Role: the lower half of a two-part motor cover on a robot's turret. Coordinates are from the turning axis and floor, front −x.

It stands over a deck at z = 527, outline x ±214, y −203 to 150, with 3 mm left for a foam strip. M5 seats are at (−60, −176), (70, −175) and (107, 95), all z = 530. They are tightened from above before the upper hood goes on.

The hood continues the same skin: x ±211, y −200 to 123 at z = 600. They part along (x, z) = (−186, 541), (−110, 611), (89, 617), (213, 770). The hood's lip is 1.55 mm thick and laps outside. Its two snap loops, with 12 mm windows, must catch at z = 593, x = −35 and 15, y = −192.

Clear the shoulder casting by 3 mm. It has radius 134 about x = −75, z = 650; below that its sides run straight down with 1.5° of draft, to x −212 and 62 at the deck. Its near face is at y = 99 at the top and 94.5 at the deck. A 130 mm square motor stands inside at (103, −22). Dust, splashes; 3,000 yearly.

The skirt closes the deck and gives the hood something to locate on. It is moulded in PC-ABS with its colour in it, like any large thin cover at this volume.

Its lower edge is at z = 530, so the foam strip fills the 3 mm below it. The upper edge follows the given line, from a low front to a high rear. There the 3.4 mm wall is cut back to an inner tongue 1.55 mm thick and 4 mm high, which leaves 0.3 mm beside the hood's lip.

Three square feet inside the wall reach the deck's seats. Each has a 3 mm floor and a 7 mm hole for a steel limiter, so screw preload passes through steel. A rib beside each foot ties it to the shell. The ribs run to the upper edge, because the mould's lower half could not draw past a rib that ended below it. Ribs that widened from 1.4 mm to between 3.0 and 3.5 mm there would be about as thick as the wall, and would leave sink marks outside. So they are 1 mm thick at their lower end, with 0.25° of draft a side. That makes them 1.7 to 2 mm thick at the upper edge, at most 0.6 of the wall. The feet are 14 mm high, so that each thin rib holds its foot by 15 mm² of plastic; a 10 mm foot would leave only 10 mm².

Two barbs stand about 6 mm in from the wall, with ramps above and flat catches below. The hood's loops hang about 4.5 mm clear of the wall, so the last 1.5 mm of each barb engages. Barbs 5 mm wide would be thicker than the wall and leave sink marks too, so these are 2 mm wide at the catch. Their draft brings them to 2.4 mm where the ramp runs out and to almost 3 mm at the upper edge, but there they stand only about 1.3 and 0.6 mm off the wall. The feet and barbs are drafted along the height, so the mould can open straight.

The part in CadQuery (millimetres):

```python
"""Turret skirt."""

from math import acos, atan2, cos, degrees, hypot, pi, radians, sin, tan

import cadquery as cq

SHOULDER_OUT = 75
SHOULDER_HIGH = 650
DRAFT = 1.5
WELL_FLOOR, LIMITER = 3, (7, 10, 1)  # a flanged steel sleeve in each screw well of the plastic covers takes the preload: across, flange across and thick
MOTOR_AT = 118
J1_FACE = 412
DECK = 527
RING = 134
RING_FROM = 99
RING_TO = 154
HOOD_ROWS = [(DECK - 9, -214, 213, -202, 125, 2.6, 4, 0), (600, -211, 211, -200, 123, 2.6, 4, 0), (665, -206, 209, -198, 122, 2.6, 4, 0),
             (714, -195, 207, -196, 121, 2.55, 4, 0), (742, -179, 203, -191, 120, 2.5, 3.9, 0), (763, -163, 184, -182, 118, 2.45, 3.8, 0),
             (793, -108, 147, -150, 114, 2.35, 3.5, 0), (811, -52, 106, -102, 104, 2.25, 3.1, 0), (819, -12, 62, -48, 66, 2.1, 2.5, 0),
             (821, 12, 36, -12, 18, 2, 2, 0)]
COVER_GAP = 3
HOOD_WALL = 3.4
HOOD_LAP = 4
SKIRT_LOW = DECK + COVER_GAP
HOOD_SEAM = [(-230, 541), (-186, 541), (-110, 611), (89, 617), (230, 791)]
SKIRT_FEET = [(-60, -176), (70, -175), (107, 95)]
FOOT_HIGH = 14  # the thin rib holds its foot over this height
HOOD_CATCHES = [(-35, -191.5, 614), (15, -192.1, 614)]
CATCH_WINDOW = (12, 6, -21)
BARB = (2, 1.5)  # wide, deep; a wider one would leave a sink mark outside


def belt(circles):
    """The outline of a belt that is laid counterclockwise round circles (x, y, radius)."""
    pairs = list(zip(circles, [*circles[1:], circles[0]]))
    normals = [degrees(atan2(b[1] - a[1], b[0] - a[0]) - acos((a[2] - b[2]) / hypot(b[0] - a[0], b[1] - a[1]))) for a, b in pairs]

    def rim(circle, angle):
        x, y, r = circle
        return x + r * cos(radians(angle)), y + r * sin(radians(angle))

    outline = cq.Workplane("XZ").moveTo(*rim(circles[0], normals[-1]))
    for (a, b), before, after in zip(pairs, [normals[-1], *normals], normals):
        outline = outline.threePointArc(rim(a, before + (after - before) % 360 / 2), rim(a, after)).lineTo(*rim(b, after))
    return outline.close()


def oval(z, x0, x1, y0, y1, low, high, mid):
    """A section that is widest at mid; its fullness below and above is 2 for an ellipse and 6 for nearly a square."""
    points = []
    for k in range(24):
        c, s = cos(k * pi / 12), sin(k * pi / 12)
        n, reach = (high, y1 - mid) if s > 0 else (low, mid - y0)
        r = (abs(c) ** n + abs(s) ** n) ** (-1 / n)
        points.append(cq.Vector((x0 + x1) / 2 + (x1 - x0) / 2 * r * c, mid + reach * r * s, z))
    rim = cq.Edge.makeSpline(points, periodic=True, parameters=list(range(len(points) + 1)))
    return cq.Wire.assembleEdges([rim])


def tapered(x, y, low, low_size, high, high_size):
    """Straight flanks from one rectangle to another above it."""
    return (
        cq.Workplane("XY", origin=(x, y, low))
        .rect(*low_size)
        .workplane(offset=high - low)
        .rect(*high_size)
        .loft(ruled=True)
    )


def even(rows, step):
    """Rows at even steps, on curves that pass through the given ones and never overshoot them."""
    steps = [hypot(b[0] - a[0], max(abs(v - u) for u, v in zip(a[1:5], b[1:5]))) for a, b in zip(rows, rows[1:])]
    rates = [[(v - u) / h for u, v in zip(a, b)] for a, b, h in zip(rows, rows[1:], steps)]
    slopes = [rates[0], *([2 * p * q / (p + q) if p * q > 0 else 0 for p, q in zip(a, b)] for a, b in zip(rates, rates[1:])), rates[-1]]
    out, count = [], max(round(sum(steps) / step), 6)
    for i in range(count + 1):
        s, k = i * sum(steps) / count, 0
        while k < len(steps) - 1 and s > steps[k]:
            s, k = s - steps[k], k + 1
        t, h = s / steps[k], steps[k]
        out.append([(1 + 2 * t) * (1 - t) ** 2 * a + t * (1 - t) ** 2 * h * p + t * t * (3 - 2 * t) * b + t * t * (t - 1) * h * q
                    for a, b, p, q in zip(rows[k], rows[k + 1], slopes[k], slopes[k + 1])])
    return out


def hollowed(rows, wall):
    """The rows of the room inside a wall."""
    out = []
    for before, row, after in zip([rows[0], *rows], rows, [*rows[1:], rows[-1]]):
        leans = [atan2((after[i] - before[i]) * (1 if i % 2 else -1), after[0] - before[0]) for i in range(1, 5)]
        drop = wall * sum(map(sin, leans)) / 4
        out.append((row[0] - drop, *(row[i] + (wall - drop * sin(a)) / cos(a) * (1 if i % 2 else -1) for i, a in enumerate(leans, 1)), *row[5:]))
    return out


def arch(r, low=DECK):
    """The outline of the shoulder's housing: round above its axis, with draft down to the deck."""
    foot = r + (SHOULDER_HIGH - low + 40) * tan(radians(DRAFT)) - 5
    return [(-SHOULDER_OUT, SHOULDER_HIGH, r), (-SHOULDER_OUT - foot, low - 40, 5), (-SHOULDER_OUT + foot, low - 40, 5)]


def upright(circles, near, far, top):
    """A wall on the deck, from near to far at its top, with draft on both faces."""
    lean = (top - DECK) * tan(radians(1))
    section = (
        cq.Workplane("YZ")
        .polyline([(near - lean, DECK), (far + lean, DECK), (far, top), (near, top)])
        .close()
        .extrude(300, both=True)
    )
    return belt(circles).extrude(2 * RING_TO, both=True).intersect(section)


def shoulder_housing(grow=0):
    return upright(arch(RING + grow), RING_FROM - grow, RING_TO + 1.5, SHOULDER_HIGH + RING + 1 + grow)


def hood_skin(wall=0):
    """A loft through ovals."""
    return cq.Workplane(obj=cq.Solid.makeLoft([oval(*row) for row in even(hollowed(HOOD_ROWS, wall), 22)]))


def under_seam(rise=0):
    """All that lies under the seam between skirt and hood."""
    return (
        cq.Workplane("XZ")
        .polyline([(HOOD_SEAM[0][0], SKIRT_LOW), *((x, z + rise) for x, z in HOOD_SEAM), (HOOD_SEAM[-1][0], SKIRT_LOW)])
        .close()
        .extrude(230, both=True)
    )


SKIRT_WELLS = [(x, y, J1_FACE + MOTOR_AT) for x, y in SKIRT_FEET]


def skirt_foot(x, y, z, rise):
    """A square foot of the skirt and the room over it, from that height on."""
    low, high = (15.5 + (h - z) / 28 for h in (z + rise, 700))
    return tapered(x, y, z + rise, (low, low), 700, (high, high))


def skirt_body():
    body = hood_skin().intersect(under_seam())
    body = body.union(hood_skin(HOOD_WALL / 2 + 0.15).intersect(under_seam(HOOD_LAP)))
    for x, y, z in SKIRT_WELLS:
        body = body.cut(skirt_foot(x, y, z, FOOT_HIGH))

    land = CATCH_WINDOW[2] + 1.5
    for at in HOOD_CATCHES:
        ramp = (
            cq.Workplane("YZ", origin=at)
            .polyline([(BARB[1] + 0.5, land - 1), (-2.9, land + 10), (-3.4, 10), (BARB[1] + 2, 10)])
            .close()
            .extrude(BARB[0], both=True)
        )
        body = body.cut(ramp)

    for x, y, z in SKIRT_WELLS:
        floor = z + WELL_FLOOR
        deep = 700 - floor
        well = cq.Solid.makeCone(5.5, 5.5 + deep * tan(radians(0.75)), deep, cq.Vector(x, y, floor))
        hole = cq.Workplane("XY", origin=(x, y, z)).circle(LIMITER[0] / 2).extrude(WELL_FLOOR + 1)
        body = body.cut(cq.Workplane(obj=well)).cut(hole)
    return body


def skirt_room():
    room = hood_skin(HOOD_WALL)
    for x, y, z in SKIRT_WELLS:
        room = room.cut(skirt_foot(x, y, z, 0))

    # the skirt's barbs and the room over them
    wide, deep = BARB
    for x, y, z in HOOD_CATCHES:
        room = room.cut(tapered(x, y + deep - 4, z + CATCH_WINDOW[2], (wide, 8), z + 60, (wide + 3, 11)))

    for x, y, z in SKIRT_WELLS:
        # at the upper edge a rib is at most 0.6 of the wall, against sink marks
        room = room.cut(tapered(x, y + (15 if y > 0 else -15), z, (1, 20), 700, (2.5, 20)))
    return room


result = skirt_body().cut(skirt_room()).cut(shoulder_housing(COVER_GAP))
```
